- Keeps a truck's battery from sliding forwards or jumping. Datum: the battery's lower front edge, at mid-width. Left and right are as seen from the battery's back.
- The battery weighs 58 kg and is 250 mm deep, 180 wide and 500 high. Its back touches a steel wall; a tray holds its sides.
- On top, cable sockets take up everything from the left side to 15 mm left of the middle.
- The wall has two M8 threads 26 mm apart, 525 mm above the datum. A steel bar under the battery, flush with its front, has two more, 13 mm below the datum. Both pairs are centred 50 mm to the right.
- A shelf lies 23 mm below the datum. A crossbeam over the battery's front has its underside 538 mm above the datum, and the part goes in beneath it.
- Load: 1 g forwards on a trailer, 570 N.
- The battery is changed from the front.
- One per truck, 200 a year.

One strip does it: up the front, back across the top and up the wall. I make it of 4 mm S235, 50 wide, centred 50 right of the middle, so its edge is 25 right of the middle and clear of the sockets. It has two right-angle bends and two 9 mm holes at each end. Four screws, all driven from the front, free the battery.

The stiff battery leans on the strap at its top and bottom edges, about 285 N each. The lower half acts only 13 mm above the screws in the bar. The upper half pulls on the top run and bends the tab on the wall: 285 N x 23 mm over the 85 mm³ that the holes leave is about 77 MPa. It is zinc-plated, since paint would rub off against the case.

The part in CadQuery (millimetres):

```python
"""Battery strap. X runs backwards, Y to the right and Z up; the datum, the battery's lower front edge at mid-width, is at (122, -50, 350)."""

import cadquery as cq
from cadquery.selectors import NearestToPointSelector as Nearest

CLEAR = {3: 3.4, 4: 4.5, 5: 5.5, 6: 6.6, 8: 9, 10: 11, 12: 13.5}
SIDES = (-1, 1)


def grid(dx, dy, x=0, y=0):
    """Two or four places, dx and dy to each side of a centre."""
    return sorted({(x + i * dx, y + j * dy) for i in SIDES for j in SIDES})


WALL_X = 372
SHELF_Z = 315
SHELF_T = 12
SHELF_TOP = SHELF_Z + SHELF_T
BATTERY_X, BATTERY_Y, BATTERY = 247, 308, (250, 180, 500)
BEARER, TRAY_T, STRAP_T, STRAP_W = (25, 20), 3, 4, 50
STRAP_Y = BATTERY_Y + 50
BATTERY_Z = SHELF_TOP + BEARER[1] + TRAY_T
STRAP_SCREWS = grid(13, 0, STRAP_Y, BATTERY_Z + BATTERY[2] + 25)

front, top, low = BATTERY_X - BATTERY[0] / 2, BATTERY_Z + BATTERY[2], SHELF_TOP + BEARER[1] / 2
holes = [p for y, z in STRAP_SCREWS for p in ((y - STRAP_Y, z), (y - STRAP_Y, low))]

strap = (
    cq.Workplane("XZ")
    .polyline([
        (front, low - 9),
        (front, top),
        (WALL_X, top),
        (WALL_X, top + 37),
        (WALL_X - STRAP_T, top + 37),
        (WALL_X - STRAP_T, top + STRAP_T),
        (front - STRAP_T, top + STRAP_T),
        (front - STRAP_T, low - 9),
    ])
    .close()
    .extrude(STRAP_W / 2, both=True)
    # inside of the bends
    .edges(Nearest((front, 0, top)) + Nearest((WALL_X - STRAP_T, 0, top + STRAP_T)))
    .fillet(STRAP_T)
    # outside of the bends
    .edges(Nearest((front - STRAP_T, 0, top + STRAP_T)) + Nearest((WALL_X, 0, top)))
    .fillet(2 * STRAP_T)
    # screw holes in both upright ends
    .copyWorkplane(cq.Workplane("YZ", origin=(WALL_X, 0, 0)))
    .pushPoints(holes)
    .hole(CLEAR[8])
)

result = strap
```
